Please design the outer face of a robotic mower's drive wheel. It hides the wheel's flat web and gives it a spoked look. We need 60,000 a year.

Measure from the wheel's mid-plane, outward. The wheel's flat web ends at 3 mm, inside a round pocket of 82.8 mm radius that reaches out to 13.5 mm. The web is 2.5 mm thick and has three 4.3 mm holes at 55 mm radius, 120° apart. A 12 mm shaft comes through the middle. Its shoulder, at 5 mm, stops a 20 mm washer, under an M10 cap nut of 17 mm across flats that ends at 25 mm. The nut must be reached with a socket wrench of up to 25 mm outside.

The face turns at 34 rpm, carries no drive torque, and meets twigs, wet grass and sunlight. Nothing may stand out past 28 mm.

This piece is for looks and carries almost no load, but it lives in the sun, so I mould it in ASA with a wall of about 2 mm.

Its floor fills the space from the web at 3 mm to the shaft's shoulder at 5 mm. The washer therefore keeps the face in place, while the nut's force goes into the shaft and not into plastic. Three 4 mm pegs, 2.5 mm long, enter the web's holes and stop it from turning. Solid pegs would be twice as thick as the 2 mm floor and leave sink marks on its outer side. So each peg has a blind hole from behind, 2 mm wide and 2.5 mm deep, which leaves it a wall of 1 mm.

The rim has 82.5 mm radius, which leaves 0.3 mm in the pocket. Three split spokes rise under a shallow dome to about 22 mm, inside the 28 mm limit. They are hollow behind, so the wall stays even and doesn't sink. A well 26 mm across at its floor, wider toward the outside, lets the socket wrench reach the nut. The gate is at the foot of the rim, where the wheel hides its scar.

The model, in CadQuery:

```python
"""Wheel face."""

import math
from itertools import pairwise
import cadquery as cq

SHAFT_D = 12
FACE_R = 82.5
WEB = (0.5, 3)  # of the wheel, outward from its middle
SPOKES = (90, 210, 330)
SPOKE_W, SPOKE_SLOT, FACE_WALL, FACE_PEG = 22.5, (26, 76, 9), 2, 55


def slope(degrees):
    return math.tan(math.radians(degrees))


def polar(radius, degrees, centre=(0, 0)):
    return centre[0] + radius * math.cos(math.radians(degrees)), centre[1] + radius * math.sin(math.radians(degrees))


def outline(corners, z=0, grow=0):
    """The wire through these corners at height z, moved outward by grow."""
    points, turns = [cq.Vector(c[0], c[1], z) for c in corners], []
    sense = math.copysign(1, sum(a.cross(b).z for a, b in pairwise(points + points[:1])))
    for k, corner in enumerate(corners):
        come, go = (points[k] - points[k - 1]).normalized(), (points[(k + 1) % len(points)] - points[k]).normalized()
        bend = math.atan2(come.cross(go).z, come.dot(go))
        tip = points[k] + (come + go).cross(cq.Vector(0, 0, sense)) * (grow / (1 + come.dot(go)))
        radius = max(corner[2] + grow * math.copysign(1, bend * sense), 0.3) if corner[2:] and corner[2] else 0
        reach = radius * math.tan(abs(bend) / 2)
        turns.append((tip - come * reach, tip + (go - come).normalized() * (radius * (1 / math.cos(bend / 2) - 1)), tip + go * reach))
    edges = []
    for k, ((start, middle, end), following) in enumerate(pairwise(turns + turns[:1])):
        assert (following[0] - end).dot(points[(k + 1) % len(points)] - points[k]) > -1e-6, f"the radius at {corners[k]} runs into the next"
        if (end - start).Length > 1e-6:
            edges.append(cq.Edge.makeThreePointArc(start, middle, end))
        if (following[0] - end).Length > 1e-6:
            edges.append(cq.Edge.makeLine(end, following[0]))
    return cq.Wire.assembleEdges(edges)


def prism(corners, z0, z1, grow, draft):
    """The outline from z0 to z1; with draft it narrows on its way."""
    return cq.Solid.makeLoft([outline(corners, z0, grow), outline(corners, z1, grow - abs(z1 - z0) * slope(draft))], True)


def peg(x, y, z0, z1, d, draft=0.8):
    """A round hole, d across at z0, that narrows toward z1."""
    height = z1 - z0
    return cq.Solid.makeCone(d / 2, d / 2 - height * slope(draft), height, cq.Vector(x, y, z0), cq.Vector(0, 0, 1))


def turned(profile):
    """A section in (r, z), revolved about an upright axis."""
    solid = cq.Solid.revolve(outline(profile), [], 360, cq.Vector(0, 0, 0), cq.Vector(0, 1, 0))
    return solid.rotate(cq.Vector(0, 0, 0), cq.Vector(1, 0, 0), 90)


def face_form(wall):
    """The wheel face's outer form, or the room behind it: a dish, and three split spokes under a shallow dome."""
    floor, back, rim = WEB[1] + FACE_WALL - wall, WEB[1] - bool(wall), FACE_R - wall

    def star(width, web, z1, draft):
        corners = []
        for way in SPOKES:
            corners += [
                polar(width, way - 90, polar(90, way)),
                polar(width, way + 90, polar(90, way)),
                (*polar(width / math.sin(math.radians(60)), way + 60), web),
            ]
        return prism(corners, back + 0.5, z1, -wall / math.cos(math.radians(draft)), draft)

    dome = turned([(0, back), (rim, back), (rim - 0.2, 15.5 - wall), (46, 24.5 - wall, 130), (0, 17.5 - wall)])
    slot = prism(
        [
            (SPOKE_SLOT[0] + 2, -SPOKE_SLOT[2] / 2 + 1, 1),
            (SPOKE_SLOT[1] - 2, -SPOKE_SLOT[2] / 2 - 1, 1),
            (SPOKE_SLOT[1] - 2, SPOKE_SLOT[2] / 2 + 1, 1),
            (SPOKE_SLOT[0] + 2, SPOKE_SLOT[2] / 2 - 1, 1),
        ],
        floor, 26, wall, -9,
    )
    slots = [slot.rotate(cq.Vector(0, 0, 0), cq.Vector(0, 0, 1), way) for way in SPOKES]
    dish = turned([
        (0, back), (rim, back), (rim - 0.2, 14.5 - wall), (78.5 + wall / 2, 14.5 - wall),
        (76.5 + wall, 11 - wall), (74 + wall / 2, 10.5 - wall), (70 + wall / 2, floor), (0, floor),
    ])
    spokes = star(SPOKE_W, 24, 26, 8).fuse(star(SPOKE_W - 1, 90, 15 - wall, 35)).intersect(dome)
    return dish.fuse(*spokes.Solids()).cut(*slots, peg(0, 0, floor, 26, 26 + 2 * wall, -3))


pegs = (
    cq.Workplane("XY", origin=(0, 0, WEB[0]))
    .polarArray(FACE_PEG, 30, 360, 3)
    .circle(2)
    .extrude(WEB[1] - WEB[0])
)

face = cq.Workplane(obj=face_form(0)).cut(cq.Workplane(obj=face_form(FACE_WALL))).union(pegs)
for k in range(3):
    face = face.cut(peg(*polar(FACE_PEG, 120 * k + 30), WEB[0], WEB[1], 2))  # cored from behind, against sink marks
face = face.cut(cq.Workplane("XY").circle(SHAFT_D / 2 + 0.3).extrude(30))

result = face
```
